- Blocks a drone arm's lock lever until a thumb draws this part back; it should also show when the lock isn't home.
- It slides inside the lever's tail. Datum: a 3 mm cross pin there, x towards the lever's pivot (at x = 53), y towards the arm.
- Channel: 20 wide between flanges; web's inside at y = -3.15, outside at -5.65; open end at x = -5.
- Fixed ledge on the arm, 19.6 wide: y = 3.15, from x = 32; the arm rises in front of it from about x = 41.
- The lever's own spring, 7 mm across, crosses at x = 22 and stays still.
- Return spring: 4 mm outside, 12 long as fitted, 7 when drawn back.
- Travel 5 mm. A careless press on the lever's tip: 40 N.
- Outdoors. 600 a year.

Pressing the lever should squeeze this part, not bend it. I make it a 5.9 mm thick slide in the 6.3 mm space between web and ledge. Its nose reaches x = 36, overlapping the ledge by 4 mm. Drawn back 5 mm, it clears by 1 mm. That leaves it 0.4 mm of play, and its 3.4 mm wide pin slot has as much: powder printing holds about ±0.2 mm, which could use up a play of 0.2 mm and make the slide bind.

A 40 N press at the tip becomes about three times that at the ledge, roughly 2 MPa on the nose, so PA12 is ample.

The cross pin runs in an 8 mm slot whose ends limit the travel. A 4.3 mm bore from the tail takes the return spring, which pushes against the pin. The face towards the arm stays level to the end of the tail, so the bore has 0.8 mm of wall all along; if the face sloped away by 1 mm there, the bore would break out. An opening 7.8 × 12.8 mm lets the slide move past the lever's spring.

The tail ends in a thumb pad standing 2 mm above the lever. If the lever isn't home, the nose meets the ledge's edge and the tail sticks out. But it shows the lever only: with the arm unlocked and the lever let go, the lever springs home as well and the tail goes in. So I ask the writer of the drone's instructions for a check before flight: push each arm at its motor towards its folded place, and fly only if it stays put. Push with about 30 N, since the hinge's friction alone holds an unlocked arm against about 10 N there. Printing in nylon powder makes the crossing openings without tooling.

The part in build123d (millimetres):

```python
"""Safety catch."""

from functools import cache
from build123d import *

ADD = Mode.ADD
CUT = Mode.SUBTRACT
LEVER_FROM = -49
LEVER_BACK = -46
LEVER_Z = 12.5
LEVER_WALL = 2.5
ROLLER_PIN = 3
LUG_Z = LEVER_Z - LEVER_WALL - 0.2
SPRING_X = -22
SAFETY_FROM = -55
SAFETY_NOSE = -8
SAFETY_Y = (-43.3, -37.4)  # 0.2 clear of web and ledge, since powder printing holds about 0.2
SAFETY_TRAVEL = 5
SAFETY_PIN = (-44, -40.35)
SAFETY_SPRING_D = 4
SAFETY_SPRING_L = 12


def outline(*corners):
    """A sketch through corners (x, y), or (x, y, radius)."""
    with BuildSketch() as sketch:
        Polygon(*[c[:2] for c in corners], align=None)
        for x, y, radius in [c for c in corners if len(c) == 3]:
            fillet(sketch.vertices().sort_by_distance((x, y, 0))[0], radius)
    return sketch.sketch


def prism(sketch, start, end, plane=Plane.XY, mode=ADD):
    extrude(plane.offset(start) * sketch, end - start, dir=plane.z_dir, mode=mode)


def block(x, y, z, radius=0, mode=ADD):
    """A box over the ranges x, y and z, its upright edges rounded."""
    prism(outline(*[(x[i], y[j], radius)[:3 if radius else 2] for i, j in ((0, 0), (1, 0), (1, 1), (0, 1))]), *z, mode=mode)


def rounds(d, centres, start, end, plane=Plane.XY, mode=ADD):
    """Cylinders at centres of a plane, from start to end along its normal."""
    with BuildSketch() as sketch:
        with Locations(*centres):
            Circle(d / 2)
    prism(sketch.sketch, start, end, plane, mode)


def holes(d, centres, start, end, plane=Plane.XY):
    rounds(d, centres, start, end, plane, CUT)


def span(size, centre=0):
    return centre - size / 2, centre + size / 2


@cache
def make_safety_catch():
    """The thumb draws it back before it can press the lever. It springs home only when the lever is, and stands out until then. The brief's datum, the cross pin, is at SAFETY_PIN here, not at the origin; x and y run the same way"""
    (back, face), (x, y), half, r = SAFETY_Y, SAFETY_PIN, LUG_Z - 0.1, ROLLER_PIN / 2
    with BuildPart() as catch:
        prism(outline((SAFETY_NOSE, back), (SAFETY_NOSE, face - 0.6), (SAFETY_NOSE - 1, face), (SAFETY_FROM, face), (SAFETY_FROM, LEVER_BACK - 2, 1.5),
                      (LEVER_FROM - 1, LEVER_BACK - 2, 1), (LEVER_FROM - 1, back)), -half, half)
        block((x - r, x + SAFETY_TRAVEL + r), span(ROLLER_PIN + 0.4, y), (-half, half), 1.4, CUT)
        prism(outline(*[(j * 3.9, SPRING_X + reach, 3.5) for j, reach in ((-1, -3.9), (1, -3.9), (1, 3.9 + SAFETY_TRAVEL), (-1, 3.9 + SAFETY_TRAVEL))]), back, face, Plane.ZX, CUT)
        holes(SAFETY_SPRING_D + 0.3, [(y, 0)], SAFETY_FROM, x + r + SAFETY_SPRING_L, Plane.YZ)
    return catch.part


result = make_safety_catch()
```
